- Moving jaw of a machine vise, pulled along two rails by a nut. Datum: rail tops (z), gripping face (x, rearward), centreline (y).
- Rails: 224 over the outer edges, lips 18 ±0.02 thick. Side play about 0.16.
- Two gibs, 150 × 60 × 12, run under the lips from y ±92 to ±152. Each has four M12 bolts at y ±124, x 28, 54, 116 and 142. Lift play must stay within 0.02 to 0.09.
- Hardened plate 320 × 77 × 16 in front, bottom at z 4; M10 screws at y ±37 and ±111, z 42.5.
- Nut below: spigot 49.95 diameter, 24 high, at x 95; two M12 screws at x 123, y ±40.
- Plate pushes back with 55 kN at z 42.5; the nut pulls with 62 kN below the rails.
- Rear end no further than x 170.
- 1,000 a year; chips and coolant.

Push above and pull below tip this jaw, so it needs a long sole, a solid heel and firm seats for the gibs. It is sand cast in ductile iron, sole up.

The sole runs back to x 160. Two hollows from below, up to z 45, save iron. Between them a rib at least 72 wide ties the nut's seat to the plate. The seat is a 50 mm bore, 25 deep, so the spigot never bottoms. Behind the hollows the iron is solid and takes the nut's M12 screws.

Skirts 224.16 apart wrap the rails. Their undersides are ground 18.055 ±0.01 below the sole. Against lips of 18 ±0.02 that gives 0.025 to 0.085 of play with no shims.

The plate stands on a 7 mm ledge at z 4 and is backed up to z 70 by a step about 300 wide. An oblong boss stands on top.

The part in build123d (millimetres):

```python
"""Sliding jaw."""

from math import radians, tan
from build123d import *

DRAFT, STOCK, EDGE_R, COVE_R = 2, 3, 3, 5
BED_END = 540
RAILS_W = 224
LIP = 18
WINDOW_END = 490
STEP_X, STEP_W, STEP_TOP, NOSE, LEDGE = 40, 304, 70, 9, 4  # both jaws
JAW_END, JAW_W, JAW_TOP, SKIRT_TOP, OPENING = 160, 272, 59, 2, 350
GUIDE_W = RAILS_W + 0.16  # between the skirts: free on the rails at the limits of both widths
PAD_X, PAD_L, PAD_W, PAD_H = 135, 68, 33, 16
HOLLOW_XS, HOLLOW_W, HOLLOW_YS, HOLLOW_TOP = (46, 100), 56, (-64, 64), 45
PLATE_W, PLATE_H, PLATE_T = 320, 77, 16
PLATE_SCREW_YS = (-111, -37, 37, 111)
PLATE_Z = LEDGE + PLATE_H / 2
GIB_X = 85
GIB_PLAY = 0.055
GIB_Z = -LIP - GIB_PLAY
GIB_BOLT_Y, GIB_BOLT_XS = 124, (-57, -31, 31, 57)  # the front pair shares the jaw's lift
GIB_BOLTS = [(GIB_X + x, side * GIB_BOLT_Y) for side in (-1, 1) for x in GIB_BOLT_XS]
NUT_L = 90
SPIGOT_D = 50
SPIGOT_SEAT = 25
NUT_SCREW_X, NUT_SCREW_YS = 28, (-40, 40)  # behind the spigot, where clamping pulls the nut off its seat
NUT_X = WINDOW_END - OPENING - NUT_L / 2
M10_HOLE = (10, 1.5, 19)
M12_HOLE = (12, 1.75, 26)


def span(x0, x1, width, radius=0, y=0):
    """A rectangle from x0 to x1."""
    with BuildSketch(mode=Mode.PRIVATE) as sketch:
        with Locations(((x0 + x1) / 2, y)):
            Rectangle(x1 - x0, width)
        if radius:
            fillet(sketch.vertices(), radius)
    return sketch.sketch


def drafted(outline, z0, z1, edge=0, angle=DRAFT):
    """An outline drawn from z0 to z1 with draft, its far edges rounded."""
    parting = Plane.XY.offset(z0)
    with BuildPart(mode=Mode.PRIVATE) as block:
        extrude(parting * outline, z1 - z0, dir=(0, 0, 1))
        draft(block.faces().filter_by(Plane.XY, reverse=True), parting, angle if z1 > z0 else -angle)
        if edge:
            fillet(block.edges().group_by(Axis.Z)[-1 if z1 > z0 else 0], edge)
    return block.part


def tap_drill(d, pitch):
    return round(d - pitch, 1)


def tapped(d, pitch, depth, drilled=0):
    """A blind tapped hole down from the origin, drilled at least three pitches deeper."""
    core, drilled = tap_drill(d, pitch) / 2, max(drilled, depth + 3 * pitch)
    with BuildPart(mode=Mode.PRIVATE) as hole:
        with BuildSketch(Plane.XZ):
            Polygon((0, 0), (0, -drilled - core * tan(radians(20))), (core, -drilled), (core, -depth), (d / 2, -depth), (d / 2, 0), align=None)
        revolve(axis=Axis.Z)
    return hole.part


m10_hole = tapped(*M10_HOLE)
m12_hole = tapped(*M12_HOLE)


def coves(x0, x1, width, z):
    """The blends at the foot of two walls that stand width apart."""
    with BuildPart(mode=Mode.PRIVATE) as blend:
        with BuildSketch(Plane.YZ.offset(x0)):
            with Locations((0, z)):
                Rectangle(width + 2 * COVE_R, 2 * COVE_R)
            with Locations((0, z + COVE_R)), GridLocations(width + 2 * COVE_R, 0, 2, 1):
                Circle(COVE_R, mode=Mode.SUBTRACT)
        extrude(amount=x1 - x0)
    return blend.part


def jaw_room():
    """The cored channel for the rails, and a hollow each side of the rib that ties the nut's seat to the jaw's face."""
    with BuildPart() as room:
        add(drafted(span(-STEP_X, JAW_END + STEP_X, RAILS_W - 2 * STOCK), -LIP - STOCK, -STOCK, edge=EDGE_R))
        add([drafted(span(*HOLLOW_XS, HOLLOW_W, 12, y), -STOCK, HOLLOW_TOP, edge=COVE_R) for y in HOLLOW_YS])
    return room.part


def jaw_casting():
    room, bottom = jaw_room(), -LIP - STOCK
    with BuildSketch() as pad, Locations((PAD_X, 0)):
        SlotOverall(PAD_L, PAD_W, rotation=90)
    with BuildPart() as casting:
        add(drafted(span(PLATE_T, JAW_END - 0.5, JAW_W, 7), bottom, JAW_TOP, edge=EDGE_R))
        add(drafted(pad.sketch, JAW_TOP, JAW_TOP + PAD_H, edge=1.5, angle=5))
        fillet(casting.faces().filter_by(Plane.XY).sort_by(Axis.Z)[1].inner_wires()[0].edges(), 2)
        # full-width step behind the plate, then the skirts
        add(drafted(span(NOSE - STOCK, STEP_X, STEP_W), bottom, STEP_TOP, edge=2))
        fillet([e for e in casting.edges(Select.NEW) if e.center().Z > 0], COVE_R)
        add(drafted(span(PLATE_T, JAW_END, STEP_W, EDGE_R), bottom, SKIRT_TOP, edge=2))
        add(coves(PLATE_T, JAW_END - 8, JAW_W - 2, SKIRT_TOP))
        add(room, mode=Mode.SUBTRACT)
    return casting.part


casting = jaw_casting()
with BuildPart() as jaw:
    add(casting)
    split(bisect_by=Plane.XY.offset(GIB_Z))
    split(bisect_by=Plane.YZ.offset(NOSE))
    extrude(span(0, BED_END, GUIDE_W), GIB_Z, mode=Mode.SUBTRACT)
    extrude(Plane.XY.offset(LEDGE) * span(0, PLATE_T, PLATE_W), PLATE_H, mode=Mode.SUBTRACT)
    with Locations((NUT_X, 0)):
        Cylinder(SPIGOT_D / 2, 2 * SPIGOT_SEAT, mode=Mode.SUBTRACT)
    with Locations([Pos(PLATE_T, y, PLATE_Z) * Rot(Y=-90) for y in PLATE_SCREW_YS]):
        add(m10_hole, mode=Mode.SUBTRACT)
    with Locations([Pos(x, y, GIB_Z) * Rot(X=180) for x, y in GIB_BOLTS] + [Pos(NUT_X + NUT_SCREW_X, y) * Rot(X=180) for y in NUT_SCREW_YS]):
        add(m12_hole, mode=Mode.SUBTRACT)

result = jaw.part
```
